Each corner of a transfer cart stands on a swivelling caster, and this piece passes its load into the steel frame. Measured from the swivel axis, with x toward the cart's end and y toward its side, the frame's inner faces lie at x = -229 and +220 and at y = -250 and +245. The end rail stops at y = 112 and the side rail at x = 87, leaving the corner between them open, with room out to x = 280, y = 305 and x + y = 470. The caster's flange is 200 x 200 mm with four M16 threads on 160 x 160, and lies below. A scanner cable with its plug, 25 mm across, passes at x = 195, y = 215. The caster pushes up with up to 20 kN, 50 mm off the axis in any direction. 160 a year.

A flat plate welded in all round does this job, laser-cut from 20 mm S355. As a check I take it as a strip held only at its two ends, 449 mm apart, with 20 kN spread over the 200 mm flange. The bending moment is 5 kN x 349 mm = 1.75 kN m. Across the middle 415 mm of width is left beside the centre hole, so the stress is about 63 MPa. The load's 50 mm offset brings a couple of 1 kN m, and at worst half of it adds to the moment in the middle: 2.25 kN m and about 81 MPa, against a yield point of 345 MPa. The other two welded edges only help.

The outline steps round the ends of both rails and runs on into the open corner, so the pad also ties the two rails together there. Its outer corner is cut at 45 degrees to stay inside the room. The four bolt holes are 17.5 mm, drilled after cutting. The cable gets a 30 mm hole, and an 80 mm hole lies over the swivel's middle.

CAD program (FreeCAD, mm):

```python
"""Caster pad. x and y are measured from the cart's middle, so the swivel axis stands at x = 965, y = 690."""

import FreeCAD as App
import Part
from FreeCAD import Vector

LENGTH = 2500
WIDTH = 2000
CHAMFER = 120
SKIN, GUARD = 2, 3  # wall panels; corner covers, hatches, doors and top covers
SKIN_X, SKIN_Y = LENGTH / 2 - GUARD, WIDTH / 2 - GUARD  # outer faces of the wall panels
FRAME_X = SKIN_X - SKIN
FRAME_Y = SKIN_Y - SKIN
CORNER_LEG = 120
CORNER_SCREW_IN = 12
EYE_X = 812
EYE_BLOCK = 120
SCANNER_AT = (1160, 905)
BEAM = 80
POST = 60
LONG_Y = 400
INNER_X, INNER_Y = FRAME_X - POST, FRAME_Y - POST
END_POST_Y = WIDTH / 2 - CHAMFER - CORNER_LEG + CORNER_SCREW_IN
SIDE_POST_X = LENGTH / 2 - CHAMFER - CORNER_LEG + CORNER_SCREW_IN
CORNER_RAIL = (EYE_X + EYE_BLOCK / 2, SIDE_POST_X + POST / 2)
WEB, PAD = 12, 20  # thicknesses of webs and of seats
OUTRIGGER_X = 730
CASTER_X = 965
CASTER_Y = 690
SWIVEL_TOP_BOLTS = [(x, y) for x in (-80, 80) for y in (-80, 80)]
CLEAR = {3: 3.4, 4: 4.5, 5: 5.5, 6: 6.6, 8: 9, 10: 11, 12: 13.5, 16: 17.5}


def moved(points, x, y):
    return [(x + u, y + v) for u, v in points]


def circles(points, d):
    """Round holes through the pad."""
    return [Part.makeCylinder(d / 2, PAD, Vector(x, y, 0)) for x, y in points]


x0, y0, x1, y1 = OUTRIGGER_X + WEB / 2, LONG_Y + BEAM / 2, FRAME_X - 10, FRAME_Y - 10
end, side = END_POST_Y + POST / 2, CORNER_RAIL[1]
outline = [(x0, y0), (INNER_X, y0), (INNER_X, end), (x1, end), (x1, y1 - 115), (x1 - 115, y1), (side, y1), (side, INNER_Y),
           (x0, INNER_Y), (x0, y0)]
pad = Part.Face(Part.makePolygon([Vector(x, y, 0) for x, y in outline])).extrude(Vector(0, 0, PAD))
holes = circles(moved(SWIVEL_TOP_BOLTS, CASTER_X, CASTER_Y), CLEAR[16])
holes += circles([(CASTER_X, CASTER_Y)], 80)
holes += circles([SCANNER_AT], 30)

result = pad.cut(holes)
Part.show(result)
```
